When a patrol robot parks on its dock, this part carries up to 15 A at 43.8 V from a sprung dock contact into the battery box. Heights count from the underside of the box's floor. The dock touches the part 27 mm below it. An insulating block with a 6.2 mm bore, its mouth eased for a seal, reaches from 16 mm below to 2.9 mm above; an insulating washer ends 7 mm above, and a ring lug 1 mm thick for an M6 stud must be clamped over that. Road splash must not pass up the bore. The robots need 450 a year, for use from −25 to 50 °C.

A single turned piece avoids a joint in the current path. Free-cutting brass C360 conducts well enough and threads cleanly.

The head is 16 mm across and 11 mm high, from the block's lower face down to the dock's level. Its 3 mm chamfer leaves a flat 10 mm wide and lets the dock contact slide on. The 6 mm stud runs to 21 mm above the floor's underside. That is room for one nut on the washer, the lug and a second nut, so the lug can be changed without loosening the seal.

A groove 4.6 mm across, 4 mm above the head, holds a 4.5 × 1 O-ring. In the 6.2 mm bore the ring has 0.8 mm of room and is squeezed by a fifth. The groove is the thinnest section, 16.6 mm², so 15 A gives 0.9 A/mm².

The part in CadQuery (millimetres):

```python
"""Charge contact."""

import cadquery as cq

STUD_SEAL_Z = -12

# the head, and the stud on top of it
contact = (
    cq.Workplane("XY", origin=(0, 0, -27))
    .circle(8)
    .extrude(11)
    .faces("<Z")
    .chamfer(3)
    .union(
        cq.Workplane("XY", origin=(0, 0, -16))
        .circle(3)
        .extrude(37)
        .faces(">Z")
        .chamfer(0.6)
    )
)

# the O-ring's groove
ring_groove = (
    cq.Workplane("XY", origin=(0, 0, STUD_SEAL_Z - 1.4 / 2))
    .circle(4)
    .circle(2.3)
    .extrude(1.4)
)

result = contact.cut(ring_groove)
```
